A robot's wrist swings in a fork. On one side this part is the wrist's pivot, and a drive shaft turns inside it. Levels count outward from the wrist centre.
- The wrist's bearing, 45x58x7, sits at 21 to 28. Its inner ring goes on by hand, and a 0.5 mm shim takes up end play.
- A 56x66x5 lip seal in the wrist, at 28 to 33, runs on this part.
- Fork cheek: 56 mm bore at 34.5 to 40, then a 71.5 mm recess to 46, with eight M3 threads on 63 mm, at ±30, ±75, ±130 and ±165° from the forearm's forward direction.
- Inside: two 17x30x7 bearings at 24 to 38, and a 20x30x4 seal at 42 to 46.
- A cover fixes to the outer face by three M4 screws on 64 mm, at 0 and ±104°.
- The grease room behind must be reachable from outside.
- Radial load at the wrist bearing: 34 N m / 49 mm = 690 N at peak. Quantity 1,200 a year.

Everything here is concentric, so the part is turned from 6061 bar and then drilled and tapped.

The journal is 44.98 mm: 0.02 of play lets it slide into the bearing through the fork, where the ring can't be backed for a press fit. Retaining compound then keeps the ring from creeping. A 49 mm step behind it bears on the shim.

One 56 mm diameter does two jobs: its inner end is the seal's track, its outer end the spigot in the cheek. Bare 6061 is too soft for a lip seal: it would wear into a groove and let grease out. So this diameter has a hard-anodised layer 0.03 mm thick, with the journal, the bores and the threads masked. The layer adds 0.03 to the diameter, so it is turned to 55.93 mm first and finishes at 55.96. Hard anodising leaves the surface rougher, so the track is then polished to Ra 0.4 µm for the lip. A 71 mm flange, 6 mm thick, takes eight M3 screws with sunk heads, so they stay below the cover.

The 30 mm bore holds both shaft bearings against a shoulder with a 25 mm opening. A groove at 38 mm takes a circlip, and the bore runs on to the face for the seal. A 2.5 mm way with an M5 thread at its mouth lets grease through the flange.

CAD program (build123d, mm):

```python
"""Cross housing."""

from collections import namedtuple
from math import acos, atan2, cos, hypot, pi, radians, sin, sqrt
from build123d import *

WORLD = Location()
AHEAD = Location(Plane.YZ)


def up(z):
    return Pos(0, 0, z)


def polar(d, angles):
    return [(d / 2 * cos(radians(a)), d / 2 * sin(radians(a))) for a in angles]


def ring(d, count, start=0.0):
    return polar(d, [start + 360 * k / count for k in range(count)])


def spots(at, z, points):
    """Places on one level of a frame."""
    return [at * Pos(u, v, z) for u, v in points]


def normal(a, b):
    """The outward direction of the tangent from one circle of a chain to the next."""
    return atan2(b[1] - a[1], b[0] - a[0]) - acos((a[2] - b[2]) / hypot(b[0] - a[0], b[1] - a[1]))


Holes = namedtuple("Holes", "kind d depth places")
Turned = namedtuple("Turned", "outside bore holes flats keyseats keyway teeth", defaults=((), (), (), (), None, None))
SLIP = 0.04
LEAD_IN = 0.4
SHIM = 0.5  # nominal; each shim is picked at assembly to take the end play out of its joint
SLIDE_FIT = 0.02
PITCH = {3: 0.5, 4: 0.7, 5: 0.8, 6: 1, 8: 1.25, 10: 1.5, 12: 1}
CLEAR = {3: 3.4, 4: 4.5, 5: 5.5, 6: 6.6, 8: 8.4, 10: 12, 12: 12.3}
SINK = {3: 6, 4: 8, 5: 9.5, 6: 11, 8: 21, 10: 21, 12: 21}
CIRCLIP = {26: (22.4, 27.2, 1.2), 30: (26.6, 31.4, 1.2)}  # spiral rings without lugs, in the grooves of DIN 472: inside, groove, thick
CIRCLIP_GROOVE = 1.3
PLUG_THREAD = 7.5
GREASE_WAY = 2.5
SLOT_TRAVEL = 3  # for belt tension
FORK_OUT = 46


def pulley_d(form, count):
    """Over the teeth."""
    return round(form.pitch * count / pi - 2 * form.cord, 2)


WRIST_BEARING_Y = 21
WRIST_SEAL_Y = 28
CHEEK_TRACK = 29
CHEEK_SEAT = 40
CHEEK_SINK = 3.2
CROSS_BEARINGS = (24, 31)
CROSS_CLIP = 38
CHEEK_PORT = spots(WORLD, FORK_OUT, polar(39.5, [52.5]))  # grease goes in at one cheek, and vents at the other
CHEEK_BOLTS, NOSE_COVER_SCREWS = polar(63, (30, 75, 130, 165, -165, -130, -75, -30)), polar(64, (-104, 0, 104))
CHEEK_HOLES = [Holes("clear", CLEAR[3], FORK_OUT - CHEEK_SEAT, spots(WORLD, FORK_OUT, CHEEK_BOLTS)),
               Holes("sunk", SINK[3], CHEEK_SINK, spots(WORLD, FORK_OUT, CHEEK_BOLTS)),
               Holes("tapped through", 4, FORK_OUT - CHEEK_SEAT, spots(WORLD, FORK_OUT, NOSE_COVER_SCREWS)),
               Holes("clear", GREASE_WAY, FORK_OUT - WRIST_BEARING_Y, CHEEK_PORT), Holes("tapped", 5, PLUG_THREAD, CHEEK_PORT)]
# 56 - SLIP = 55.96 is the finished size, over a hard-anodised layer that adds 0.03; it is turned to 55.93 first
CHEEK_FLANGE = [(56 - SLIP, CHEEK_TRACK, CHEEK_SEAT), (71, CHEEK_SEAT, FORK_OUT)]


def cheek_bore(d, shoulder, clip):
    return [(d, shoulder, clip), (CIRCLIP[d][1], clip, clip + CIRCLIP_GROOVE), (d, clip + CIRCLIP_GROOVE, FORK_OUT)]


CROSS_HOUSING = Turned([(45 - SLIDE_FIT, WRIST_BEARING_Y, WRIST_SEAL_Y + SHIM), (49, WRIST_SEAL_Y + SHIM, CHEEK_TRACK), *CHEEK_FLANGE],
                       [(25, WRIST_BEARING_Y, CROSS_BEARINGS[0]), *cheek_bore(30, CROSS_BEARINGS[0], CROSS_CLIP)], CHEEK_HOLES)


def outline(chain, inset=0.0):
    """The face inside a chain."""
    discs = [(u, v, r - inset) for u, v, r in chain]
    if len(discs) == 1:
        return Pos(*discs[0][:2]) * Face(Wire.make_circle(discs[0][2]))
    normals = [normal(a, b) for a, b in zip(discs, discs[1:] + discs[:1])]

    def rim(k, angle):
        u, v, r = discs[k % len(discs)]
        return u + r * cos(angle), v + r * sin(angle)

    edges = []
    for k, leave in enumerate(normals):
        arrive = normals[k - 1]
        swept = (leave - arrive) % (2 * pi) - (2 * pi if discs[k][2] < 0 else 0)
        edges.append(Edge.make_three_point_arc(rim(k, arrive), rim(k, arrive + swept / 2), rim(k, leave)))
        edges.append(Edge.make_line(rim(k, leave), rim(k + 1, leave)))
    return Face(Wire(edges))


def slot_chain(width, angle, u, v, travel=SLOT_TRAVEL):
    return [(u + du, v + dv, width / 2) for du, dv in ring(travel, 2, angle)]


def half_section(points):
    """A face through (radius, level) points, to revolve about z."""
    return Face(Wire.make_polygon([(r, 0, z) for r, z in points]))


def flank(steps):
    return [(d / 2, z) for d, z0, z1 in steps for z in (z0, z1)]


def turned_points(outside, bore=()):
    """The half section of a turned piece, anticlockwise, with a lead-in on each outer corner that has room for one."""
    z0, z1 = outside[0][1], outside[-1][2]
    solid_end = [(0, z0, bore[0][1] if bore else z1)] if not bore or bore[0][1] > z0 else []
    points = flank(outside) + flank([*solid_end, *bore])[::-1]
    eased = []
    for before, corner, after in zip(points[-1:] + points, points, points[1:] + points[:1]):
        back, on = Vector(before) - Vector(corner), Vector(after) - Vector(corner)
        shortest = min(back.length, on.length)
        if corner[0] and shortest > 0.9 and on.cross(back).Z > 0:
            size = LEAD_IN if shortest > 1.4 else LEAD_IN / 2
            eased += [tuple(Vector(corner) + way.normalized() * size)[:2] for way in (back, on)]
        else:
            eased.append(corner)
    return eased


def prism(chain, z0, z1, at=WORLD, inset=0.0, taper=0.0, mode=Mode.ADD):
    extrude(at * up(z0) * outline(chain, inset), z1 - z0, taper=taper, mode=mode)


def block(x0, x1, width, z0, z1, at=WORLD, mode=Mode.ADD):
    with Locations(at * Pos(x0, 0, z0)):
        Box(x1 - x0, width, z1 - z0, align=(Align.MIN, Align.CENTER, Align.MIN), mode=mode)


def sink(d, depth, places):
    with Locations(*places):
        Cylinder(d / 2, depth, align=(Align.CENTER, Align.CENTER, Align.MAX), mode=Mode.SUBTRACT)


def pilot_hole(holes):
    """Diameter and depth of the drilling that goes before a tap or reamer."""
    if holes.kind.startswith("tapped"):
        return holes.d - PITCH[holes.d], holes.depth + 3 * PITCH[holes.d]
    return round(holes.d - 0.2, 1), holes.depth + 1


def drill(*patterns):
    for holes in patterns:
        sink(holes.d, holes.depth, holes.places)
        if holes.kind in ("tapped", "reamed"):
            sink(*pilot_hole(holes), holes.places)


def key_chain(key, z):
    return slot_chain(key.width, 90, 0, z, key.length - key.width)


def keyway_top(key):
    return key.shaft / 2 - key.sunk + key.width + 0.2


def keyway(key, z0, z1):
    block(0, keyway_top(key), key.width + key.play, z0, z1, mode=Mode.SUBTRACT)


def tooth_chain(teeth):
    """A pulley's outline from its gap on +x: round roots, and round tips that run out in the turned rim."""
    form, rim = teeth.form, pulley_d(teeth.form, teeth.count) / 2
    root = form.groove / 2
    aside = root + 1.1 * form.tip
    along = sqrt((rim - 0.85 * form.tip) ** 2 - aside**2)
    gap = [(along, -aside, form.tip), (rim - form.depth + root, 0, -root), (along, aside, form.tip)]
    return [(u * c - v * s, u * s + v * c, r) for c, s in ring(2, teeth.count) for u, v, r in gap]


sizes = CROSS_HOUSING

with BuildPart() as piece:
    revolve(half_section(turned_points(sizes.outside, sizes.bore)), Axis.Z)
    for flat in sizes.flats:
        block(flat.height, 2 * flat.height, 2 * flat.height, flat.z0, flat.z1, mode=Mode.SUBTRACT)
    for key, z in sizes.keyseats:
        prism(key_chain(key, z), key.shaft / 2 - key.sunk, key.shaft / 2, AHEAD, mode=Mode.SUBTRACT)
    if sizes.keyway:
        keyway(sizes.keyway, *min(sizes.bore)[1:])
    for z0, z1 in sizes.teeth.spans if sizes.teeth else ():
        gaps = Face(Wire.make_circle(max(sizes.outside)[0]), [outline(tooth_chain(sizes.teeth)).outer_wire()])
        extrude(up(z0) * gaps, z1 - z0, mode=Mode.SUBTRACT)
    drill(*sizes.holes)

result = piece.part
```
